- The part separates the two live ends of a 7.2 kV vacuum switch and forms the middle of its vacuum wall.
- A metal cup closes each end. Each cup's rim is a ring 57 mm outside and 1 mm thick, set edge-on; a bead of filler round it reaches 60 mm.
- Datum: the lower end face. The upper one must be parallel to it.
- Inside, on the axis: a fixed shield 42 mm across, and a moving one 46 mm across that must not touch the wall.
- Creepage outside: at least 60 mm, in dry indoor air. Impulse: 60 kV.
- Outside diameter: 66 mm at most.
- It goes through a vacuum furnace at 820 °C with the cups and must stay gas-tight for life.
- 20,000 a year.

Gas-tightness, 60 kV and a brazing furnace together call for alumina. Common glass would soften at 820 °C, and plastics would not survive at all.

The shape is a plain tube, pressed isostatically and fired, because an even wall shrinks evenly. Only the ends need accuracy, so they are ground flat and parallel, then metallised so that the filler wets them. A glaze keeps the outside easy to clean.

The length is 66 mm, a tenth above the creepage needed. The bore of 50 mm clears the moving shield by 2 mm all round. The outside is 60 mm, which makes a 5 mm wall. After 0.4 mm chamfers, the flat end runs from 50.8 to 59.2 mm across, so the cup's rim at 55 to 57 mm has ceramic on both sides for its fillets. The chamfers also protect the brittle edges in handling.

The model, in CadQuery:

```python
"""Insulator."""

import cadquery as cq

CERAMIC_D, CERAMIC_L, CERAMIC_CHAMFER = 60, 66, 0.4
CERAMIC_BORE = 50

insulator = (
    cq.Workplane("XY")
    .circle(CERAMIC_D / 2)
    .circle(CERAMIC_BORE / 2)
    .extrude(CERAMIC_L)
    .edges("%CIRCLE")
    .chamfer(CERAMIC_CHAMFER)
)

result = insulator
```
